Two equipment boxes hang between the wheels of a field robot, one with a 3.2 kg compressor, the other with an air receiver. What's missing is their bottom. The box wall is a U of 2 mm aluminium sheet: 256 mm wide inside, 216 mm deep from its open side, with 40 mm inner corner radii. Either unit is centred in the width, 104 mm from the open side, and held by two M4 screws from above. These lie 72 mm outward and 88 mm to one side of the unit's centre, and diagonally opposite. The receiver has a 14 mm drain valve at its centre that reaches 3 mm below its feet and is pushed from underneath. Stones and dust come from below. We build ten a year.

Aluminium 5052 sheet welds to the aluminium wall, and a laser cuts the whole outline in one go. The plate fills the U, 216 x 256 mm with 40 mm corners, so it locates itself for welding along three sides.

At 3 mm thick, its underside comes level with the end of the drain valve: a finger or a stick can push it, and stones can't catch on it. The hole round the valve is 20 mm, which leaves 3 mm all round.

The screws come from above, and loose nuts would have to be held from under the machine, so two 5.4 mm holes take M4 clinch nuts, pressed in from the underside, where the screws pull them tighter. They are drilled after cutting, to give the nuts a clean seat. Both units share one foot pattern, so one floor serves both boxes; under the compressor the middle hole simply stays open.

CAD program (build123d, mm):

```python
"""Pod floor.

x runs outward from the robot's middle, and the box's open side is at x = 200; y = 0 is the middle of the box's width; z is up from the ground, and the floor's underside is at z = 370.
"""

from build123d import *

TUBE = 30
POD_BAR_YS = (347, 573)
POD_X, POD_Z, POD_T, POD_R = (200, 418), 370, 2, 40
FOOT_OUT = 7
CLINCH_HOLE = 5.4
POD_UNIT, DRAIN_D = (130, 190, 130), 14
CUT = Mode.SUBTRACT
UP = (Align.CENTER, Align.CENTER, Align.MIN)
Z = Vector(0, 0, 1)
BOTH = (-1, 1)


def rod(d, z0, z1, mode=Mode.ADD, at=(Pos(),)):
    """A cylinder along the z of each place."""
    with Locations(*[place * Pos(0, 0, z0) for place in at]):
        Cylinder(d / 2, z1 - z0, align=UP, mode=mode)


def holes(places, d, depth):
    rod(d, -depth, 0, CUT, places)


def outline(points, plane=Plane.XY):
    """A polygon of (u, v) or (u, v, corner): a positive corner is a radius, a negative one a chamfer."""
    with BuildSketch(plane) as sketch:
        Polygon(*[p[:2] for p in points], align=None)
        for u, v, corner in (p for p in points if len(p) == 3 and p[2]):
            vertex = sketch.vertices().sort_by_distance((u, v, 0))[0]
            fillet(vertex, corner) if corner > 0 else chamfer(vertex, -corner)
    return sketch.sketch


def side_feet(size):
    """Where a unit's two screws stand, from its centre: beyond its ends along x, diagonally opposite."""
    return [Pos(s * (size[0] / 2 + FOOT_OUT), s * (size[1] / 2 - FOOT_OUT)) for s in BOTH]


POD_Y = (POD_BAR_YS[0] - TUBE / 2 - POD_T, POD_BAR_YS[1] + TUBE / 2 + POD_T)
POD_HALF = (POD_Y[1] - POD_Y[0]) / 2
POD_UNIT_AT = Pos(sum(POD_X) / 2 - 5, 0, POD_Z + 3)

x, y = POD_X[1] - POD_T, POD_HALF - POD_T
with BuildPart() as floor:
    extrude(outline([(POD_X[0], -y), (x, -y, POD_R), (x, y, POD_R), (POD_X[0], y)], Plane.XY.offset(POD_Z)), 3, dir=Z)
    holes([POD_UNIT_AT * p for p in side_feet(POD_UNIT)], CLINCH_HOLE, 3)
    holes([POD_UNIT_AT], DRAIN_D + 6, 3)  # for the receiver's drain valve

result = floor.part
```
